This hand lever draws a sprung wire bail tight to shut the lid of an outdoor electronics box. Measured in mm from its pivot (forward, up), it turns on a 2 mm pin through a lug 14.6 wide that reaches 4.3 forward and 4.45 down; the bail's two ends, of 1.6 wire and 9 apart, enter from either side at (−1.4, −9.7), with the bail's legs 20.6 apart inside, and the bail hooks onto the lid at (−1.8, 12.5). Shut, the lever rests on two 3 mm ribs, 9 either side of its middle, whose front lies at −5.9 from 2.7 to 15.7 below the pin; above the ribs the rims of box and lid stand out to −2.9, up to 9.8 above the pin, and the lid's keeper for the bail, 15.4 wide, stands out to 1.3 from 3.3 to 14.8 above the pin; the bail pulls up to 275 N as it passes dead centre, drips reach it, and two levers a year are needed.

Thin stainless 304 suits the wet and the load. A flat blank is laser cut and its two cheeks are formed over a mandrel, then it is tumbled and passivated.

The 0.76 mm sheet is enough. Each wire end presses 275 / 2 = 138 N on 1.6 × 0.76 mm, which is 113 MPa; 304 yields at about 205 MPa. The pivot pin presses on the lower edge of its hole in each cheek with 138 / (2 × 0.76) = 91 MPa.

Over the cheeks the lever is 16.6 mm wide. That leaves 0.24 mm on each side of the lug and 2 mm to the bail's legs. The front face stops 0.55 mm below the lug. The cheeks' rear edges meet the ribs, so the lever comes to rest past dead centre and the bail keeps it there.

Below the cheeks the face narrows to a tip 9.6 mm wide, 27.7 mm under the pin, where a finger lifts it.

The part in CadQuery (millimetres):

```python
"""Latch lever. The origin lies 84.9 behind and 71.7 below the pivot, midway between the cheeks; forward is -Y and up is +Z."""

import cadquery as cq

PIVOT = (84.9, 71.7)
BAIL_EYE = (83.5, 62)
LUG_BOTTOM = 67.25
REST_FRONT = 79
REST_BOTTOM = 56
LEVER_T, LEVER_BEND_R, LEVER_W, LEVER_FRONT = 0.76, 0.76, 16.6, 90
LEVER_TOP, LEVER_WAIST, LEVER_TIP, LEVER_TIP_W, LEVER_EAR_R = 66.7, 51.5, 44, 9.6, 2.6
LATCH_PIN_D = 2
LATCH_PLAY = 0.25
BAIL_D = 1.6
FRONT = cq.Plane(origin=(0, 0, 0), xDir=(0, -1, 0), normal=(-1, 0, 0))  # side views of the latch


def lever_cheek():
    """Corners of the latch lever's side, as (distance in front, height), from the back of its ear down and round to the ear's front."""
    bend = LEVER_FRONT - LEVER_T - LEVER_BEND_R
    return [(PIVOT[0] - LEVER_EAR_R, PIVOT[1]), (PIVOT[0] - LEVER_EAR_R, LUG_BOTTOM - 1), (REST_FRONT + 0.4, BAIL_EYE[1]),
            (REST_FRONT, REST_BOTTOM), (REST_FRONT + 2, LEVER_WAIST), (bend, LEVER_WAIST),
            (bend, LEVER_TOP), (PIVOT[0] + LEVER_EAR_R, LEVER_TOP + 1), (PIVOT[0] + LEVER_EAR_R, PIVOT[1])]


flat = LEVER_W / 2 - LEVER_T - LEVER_BEND_R
bend = LEVER_FRONT - LEVER_T - LEVER_BEND_R

face = (
    cq.Workplane("XZ")
    .workplane(offset=LEVER_FRONT - LEVER_T)
    .polyline([(-LEVER_TIP_W / 2, LEVER_TIP), (LEVER_TIP_W / 2, LEVER_TIP), (flat, LEVER_WAIST),
               (flat, LEVER_TOP), (-flat, LEVER_TOP), (-flat, LEVER_WAIST)])
    .close()
    .extrude(LEVER_T)
    .edges("|Y").edges("<Z")
    .fillet(1)
)

corner = (
    cq.Workplane("XY")
    .box(5, 5, LEVER_TOP - LEVER_WAIST, centered=False)
    .translate((flat, -bend - 5, LEVER_WAIST))
)
side_bend = (
    cq.Workplane("XY")
    .workplane(offset=LEVER_WAIST)
    .center(flat, -bend)
    .circle(LEVER_BEND_R + LEVER_T)
    .circle(LEVER_BEND_R)
    .extrude(LEVER_TOP - LEVER_WAIST)
    .intersect(corner)
)

cheek = (
    cq.Workplane(FRONT)
    .workplane(offset=-LEVER_W / 2)
    .polyline(lever_cheek())
    .threePointArc((PIVOT[0], PIVOT[1] + LEVER_EAR_R), (PIVOT[0] - LEVER_EAR_R, PIVOT[1]))
    .close()
    .moveTo(*PIVOT).circle((LATCH_PIN_D + LATCH_PLAY) / 2)
    .moveTo(*BAIL_EYE).circle((BAIL_D + LATCH_PLAY) / 2)
    .extrude(LEVER_T)
    .edges(cq.selectors.NearestToPointSelector(((LEVER_W - LEVER_T) / 2, -(REST_FRONT + 2), LEVER_WAIST)))
    .fillet(2)
)

side = side_bend.union(cheek)
lever = face.union(side).union(side.mirror("YZ"))

result = lever
```
